- Carries the electronics at the back of a robot and braces two posts against side pushes of 100 N at the top.
- Posts: 30 x 30 mm, centres 170 mm apart, with 8 mm slots for M5 nuts. Heights count from the floor; 420 to 950 mm is free.
- Computer: 146 x 130 x 46 mm, 1.1 kg, M4 threads 100 x 100 mm.
- Router: 110 x 80 x 26 mm, M3 threads 80 x 50 mm.
- Power board: 180 x 110 mm, on six M3 standoffs with 6 mm studs: 170 x 100 mm, plus two in the middle.
- Fans blow from behind at 664 and 804 mm. They leave 66 mm of depth.
- Two cable ways with rubber bushings for a 25 mm hole in a 3 mm panel.
- 150 needed each year.

Everything here screws to one plane, so a flat 3 mm aluminium plate is enough, and the cable bushings ask for that thickness anyway. It is laser-cut, 200 x 440 mm, with four M5 holes 170 x 410 mm apart. That tall pattern is what stops the posts from leaning sideways.

The units stand one above the other. The computer is centred at 525 mm. The power board is at 666 mm, right before the lower fan. The router is at 800 mm, level with the upper one. Both cable ways sit between board and router, at 740 mm.

The board is nearly as wide as the tray, and its outer standoffs fall on the posts' centre lines. Their studs pass the tray by 3 mm and end in the posts' open slots. These holes are tapped M3; computer and router are screwed from the tray's other side through clearance holes.

CAD program (build123d, mm):

```python
"""Rear tray, drawn lying flat: y is the height above the floor, and z = 0 is the face on the posts."""

from build123d import *

CLEAR = {1.6: 1.8, 2: 2.4, 2.5: 2.9, 3: 3.4, 4: 4.5, 5: 5.5, 6: 6.6, 8: 9, 10: 11}  # ISO 273 medium
SIDES = (-1, 1)
DECK_T = 3
PASS_D = 25
POST = 30
POST_X = 85
TRAY_Z = 440
REAR_TRAY_H = 440
TRAY_EDGE = 15
COMPUTER_Z = 525
COMPUTER_SCREWS = (100, 100)
ROUTER_Z = 800
ROUTER_SCREWS = (80, 50)
POWER_BOARD, POWER_Z = (180, 110), 666
BOARD_EDGE = 5
BOARD_SPAN = 150
PASS_X = 50
REAR_PASS_Z = 740


def grid(dx, dy, z=0):
    return [Pos(sx * dx / 2, sy * dy / 2, z) for sy in SIDES for sx in SIDES]


def pair(dx, z=0):
    return [Pos(s * dx / 2, 0, z) for s in SIDES]


def on(frames, places):
    """Each of the places in each of the frames."""
    return [f * p for f in (frames if isinstance(frames, list) else [frames]) for p in (places if isinstance(places, list) else [places])]


def board_holes(size, z=0):
    """One in each corner, and two across the middle of a long board."""
    dx, dy = (side - 2 * BOARD_EDGE for side in size)
    return grid(dx, dy, z) + [Pos(0, s * dy / 2, z) for s in SIDES if dx > BOARD_SPAN]


REAR_TRAY_HOLES = on(Pos(0, TRAY_Z + REAR_TRAY_H / 2, 0), grid(2 * POST_X, REAR_TRAY_H - 2 * TRAY_EDGE))
REAR_PASSES = on(Pos(0, REAR_PASS_Z, 0), pair(2 * PASS_X))
COMPUTER_HOLES = on(Pos(0, COMPUTER_Z, 0), grid(*COMPUTER_SCREWS))
ROUTER_HOLES = on(Pos(0, ROUTER_Z, 0), grid(*ROUTER_SCREWS))
POWER_HOLES = on(Pos(0, POWER_Z, 0), board_holes(POWER_BOARD))


def holes(places, d, depth=None):
    with Locations(*places):
        Hole(d / 2, depth)


def tray(height):
    with BuildSketch() as shape:
        with Locations((0, TRAY_Z + height / 2)):
            RectangleRounded(2 * POST_X + POST, height, 6)
    return shape.sketch


with BuildPart() as plate:
    extrude(tray(REAR_TRAY_H), DECK_T)
    holes(REAR_PASSES, PASS_D)
    holes(REAR_TRAY_HOLES, CLEAR[5])
    holes(COMPUTER_HOLES, CLEAR[4])
    holes(ROUTER_HOLES, CLEAR[3])
    holes(POWER_HOLES, 3)

result = plate.part
```
